We need the sheet for a servo motor's stator stack, 100 long: 800,000 sheets a year for 4,000 motors.

All sizes are from the shaft axis. The stack is shrunk into an aluminium housing with a Ø100 bore. A six-pole rotor of Ø65 turns inside it at up to 2,000 rpm, so the field alternates at 100 Hz. The winding has nine coils, each spanning three of 18 slots. Each slot takes 76 turns of 0.9 wire, 55 mm² over the enamel, inside a 0.25 liner, and the coils are drawn in through the slots' mouths from the bore. An M5 set screw through the housing, 50 from the stack's front end, reaches in to radius 48 and must hold the stack against turning and sliding. Peak torque is 15 Nm, and the winding runs near 130 °C.

At 800,000 a year only a progressive die makes sense. The strip is M400-50A, 0.5 thick, with a phosphate film that insulates each sheet from the next.

The bore is Ø66, which leaves 0.5 mm of air round the rotor. The teeth have parallel sides, 3.5 apart, so the flux density stays even along them. Three teeth serve one pole with 10.5 mm of iron. The ring behind the slots is about 5 thick and carries half the flux each way, about 10 mm in all, so the two are nearly matched. The slots' mouths are 2.4 wide, which lets the 0.9 wire through.

The outside is Ø100.098, to grip the housing when it cools. One notch, 5.2 wide and 2 deep, lies over a tooth, where there is most iron behind it. Half a turn brings the 18 slots back onto themselves. So twelve sheets can face the screw and the rest face away, which makes a closed pocket 6 mm long.

CAD program (CadQuery, mm):

```python
"""Stator sheet."""

from math import cos, radians, tan
import cadquery as cq

BORE_D = 100
SHEET_T = 0.5
SHRINK = 0.098  # the stack over its seat; the fit slackens with heat, so the seat is wetted with a heat-curing epoxy for 180 C
KEY_ANGLE = 90
STATOR_KEY = (5, 2)
SLOTS, TOOTH_TIP, NECK_R = 18, 0.8, 0.8
STATOR = dict(outside=BORE_D + SHRINK, bore=66, mouth=2.4, neck=34.8, bottom=45, tooth=3.5, corner=2.5)


def slot_cutter(outside, bore, mouth, neck, bottom, tooth, corner):
    """One slot between parallel-sided teeth, along +X and open to the bore."""
    half = radians(180 / SLOTS)
    flank = lambda r: r * tan(half) - tooth / 2 / cos(half)
    tip = bore / 2 + TOOTH_TIP
    side = [(bore / 2 - 1, mouth / 2), (tip, mouth / 2), (neck, flank(neck)), (bottom, flank(bottom))]
    return (
        cq.Workplane("XY")
        .polyline([(x, -y) for x, y in side] + side[::-1])
        .close()
        .extrude(SHEET_T)
        .edges("|Z")
        .filter(lambda e: e.Center().x < tip + 1e-3)
        .fillet(0.3)
        .edges("|Z")
        .filter(lambda e: abs(e.Center().x - neck) < 1e-3)
        .fillet(NECK_R)
        .edges("|Z and >X")
        .fillet(corner)
    )


def notch_cutter(outside, thread, depth):
    """The notch in a sheet's rim, over a tooth."""
    r = round(outside) / 2
    return (
        cq.Workplane("XY")
        .box(depth + 1, thread + 0.2, SHEET_T, centered=(False, True, False))
        .edges("|Z and <X")
        .fillet(0.4)
        .translate((r - depth, 0, 0))
        .rotate((0, 0, 0), (0, 0, 1), KEY_ANGLE)
    )


sizes = STATOR
key = STATOR_KEY

sheet = (
    cq.Workplane("XY")
    .circle(sizes["outside"] / 2)
    .circle(sizes["bore"] / 2)
    .extrude(SHEET_T)
    .cut(notch_cutter(sizes["outside"], *key))
)

slot = slot_cutter(**sizes)
for i in range(SLOTS):
    sheet = sheet.cut(slot.rotate((0, 0, 0), (0, 0, 1), i * 360 / SLOTS))

result = sheet
```
